Socket and fixing of a car's adjustable ball joint. Heights are from the ball's centre, up toward the control arm.

- The fixing's axis lies 11 mm from the ball's. A plate with a 20 mm bore bears at 18.
- Above it come 7.5 mm of flange, an arm of 9 to 12, an 8 mm washer keyed 16.4 across flats, and a 3/4-16 UNF nut 10.7 high, tightened to 200 N m (52 kN).
- A 10 mm hex key turns the part from above.
- Inside: a disc spring 31.5 across and 1.65 high, on a 32 x 2 washer whose underside is at 10.35; a 32 mm plastic cup below; then a steel ring, 35.05 across, from 3 down to -8.6. The ring's back has a 4 mm round and a 60 degree slope, and must resist 25 kN downward.
- A boot's bead, 41.8 mm in bore, grips between 12.5 and 15.2.
- Side load 6.7 kN at the ball. Road salt.
- 20,000 a year.

One C45 forging forms socket and post, as bar would mostly become chips.

- **Socket:** the floor at 14 leaves the spring its 1.65 mm. The bore is 32.2 mm. A step at 3 stops the ring, which presses into a 35 mm seat.
- **Lip:** 2.2 mm thick, rolled 60 degrees over the ring. The outer skin stretches 1.1 / 5.1 = 22%, so the lip stays soft and only post and shoulder are hardened and tempered.
- **Post:** a 19.8 mm shank runs in the plate. The thread relief, 16.8 mm across, leaves 222 mm²: 52 kN gives about 240 MPa. Two flats, 16 mm apart, key the washer. At 41.5 mm long, the post still stands 3.3 mm out of the nut on a 12 mm arm.
- **Key socket:** 10.1 mm across and 8 mm deep.
- **Boot groove:** 43 mm across, behind a 45.2 mm rib.

It is turned in offset jaws and zinc plated before the lip is rolled.

The model, in CadQuery:

```python
"""Housing. Socket and offset post in one. Before it is rolled, the lip stands straight."""

from math import cos, radians, sin, tan
import cadquery as cq

OFFSET = 11  # ball to post: 1.5 degrees over a knuckle of 420
SHOULDER_Z, FLOOR_Z = 18, 14
HEAD_D, HEAD_H = 46.6, 1  # bears on the plate, over a 45 degree buttress
GROOVE_D, GROOVE_Z = 43, 12.5  # takes the boot's bead
RIB_D, RIB_H = 45.2, 1.5
BORE_D, RING_D, RING_TOP = 32.2, 35, 3  # bore, and the bearing ring's seat with its step
LIP_Z, LIP_T, LIP_L = -3.5, 2.2, 5.1  # root, thickness and straight length of the lip
LIP_R, LIP_ANGLE = 4, 60  # inner radius and angle once rolled
LIP_END_R = 1.5  # rounds the lip's end toward the boot
JOURNAL_D, JOURNAL_L, ROOT_R = 19.8, 8, 0.6
RELIEF_D, RELIEF_W, FLAT_R = 16.8, 3, 0.76  # round thread relief, and the flats' run-out in it
POST_D = 19.05
POST_L = 41.5
POST_AF, POST_LEAD = 16, 1.2  # two flats key the washer
HEX_AF, HEX_L = 10.1, 8  # 10.08 once plated (ISO 4762: 10.025 to 10.175), for the ISO 2936 10 mm key that turns and holds the post
PILOT_D, PILOT_L, PILOT_SINK, PILOT_POINT = 10.2, 11.5, 12, 140  # drilled deeper than the socket for its chips
EDGE = 0.5
RELIEF_Z = SHOULDER_Z + JOURNAL_L
POST_Z = SHOULDER_Z + POST_L
HEAD_Z = SHOULDER_Z - HEAD_H
FLANK_Z = HEAD_Z - (HEAD_D - GROOVE_D) / 2


def on_roll(r, angle):
    """The point of the rolled lip at a radius and an angle from its root."""
    return (RING_D / 2 - LIP_R + r * cos(radians(angle)), LIP_Z - r * sin(radians(angle)))


rolled = True

outer, relief_z, pilot_z = RING_D / 2 + LIP_T, RELIEF_Z + RELIEF_W / 2, POST_Z - PILOT_L

profile = cq.Workplane("XY").polyline([
    (0, FLOOR_Z), (BORE_D / 2, FLOOR_Z), (BORE_D / 2, RING_TOP), (RING_D / 2, RING_TOP), (RING_D / 2, LIP_Z),
])
if rolled:
    profile = (
        profile
        .threePointArc(on_roll(LIP_R, LIP_ANGLE / 2), on_roll(LIP_R, LIP_ANGLE))
        .lineTo(*on_roll(LIP_R + LIP_T, LIP_ANGLE))
        .threePointArc(on_roll(LIP_R + LIP_T, LIP_ANGLE / 2), (outer, LIP_Z))
    )
else:
    profile = profile.lineTo(RING_D / 2, LIP_Z - LIP_L).lineTo(outer, LIP_Z - LIP_L).lineTo(outer, LIP_Z)
profile = (
    profile
    .lineTo(RIB_D / 2, GROOVE_Z - RIB_H)
    .lineTo(RIB_D / 2, GROOVE_Z)
    .lineTo(GROOVE_D / 2, GROOVE_Z)
    .lineTo(GROOVE_D / 2, FLANK_Z)
    .lineTo(HEAD_D / 2, HEAD_Z)
    .lineTo(HEAD_D / 2, SHOULDER_Z)
    .lineTo(0, SHOULDER_Z)
    .close()
)
socket = (
    cq.Sketch()
    .face(profile.val())
    .vertices(cq.NearestToPointSelector((outer, LIP_Z - LIP_L, 0)))
    .fillet(LIP_END_R)
)

sink = (PILOT_SINK - PILOT_D) / 2
post = (
    cq.Sketch()
    .polygon([
        (0, SHOULDER_Z), (JOURNAL_D / 2, SHOULDER_Z), (JOURNAL_D / 2, RELIEF_Z - EDGE), (POST_D / 2, RELIEF_Z + EDGE),
        (POST_D / 2, POST_Z - POST_LEAD), (POST_D / 2 - POST_LEAD, POST_Z),
        (PILOT_SINK / 2, POST_Z), (PILOT_D / 2, POST_Z - sink), (PILOT_D / 2, pilot_z),
        (0, pilot_z - PILOT_D / 2 / tan(radians(PILOT_POINT / 2))), (0, SHOULDER_Z),
    ])
    .push([((RELIEF_D + RELIEF_W) / 2, relief_z)])
    .circle(RELIEF_W / 2, mode="s")
)

flats = (
    cq.Workplane("XY", origin=(-OFFSET, 0, relief_z))
    .rarray(POST_AF + POST_D, 1, 2, 1)
    .box(POST_D, 2 * POST_D, POST_L, centered=(True, True, False))
    .edges("|Y")
    .fillet(FLAT_R)
)

key = (
    cq.Workplane("XY", origin=(-OFFSET, 0, POST_Z))
    .polygon(6, HEX_AF, circumscribed=True)
    .extrude(-HEX_L)
)

housing = (
    cq.Workplane("XZ")
    .placeSketch(socket)
    .revolve(360, (0, 0, 0), (0, 1, 0))
    .union(
        cq.Workplane("XZ", origin=(-OFFSET, 0, 0))
        .placeSketch(post)
        .revolve(360, (0, 0, 0), (0, 1, 0))
    )
    .edges(cq.NearestToPointSelector((-OFFSET, 0, SHOULDER_Z)))
    .fillet(ROOT_R)
    .cut(flats)
    .cut(key)
)

result = housing
```
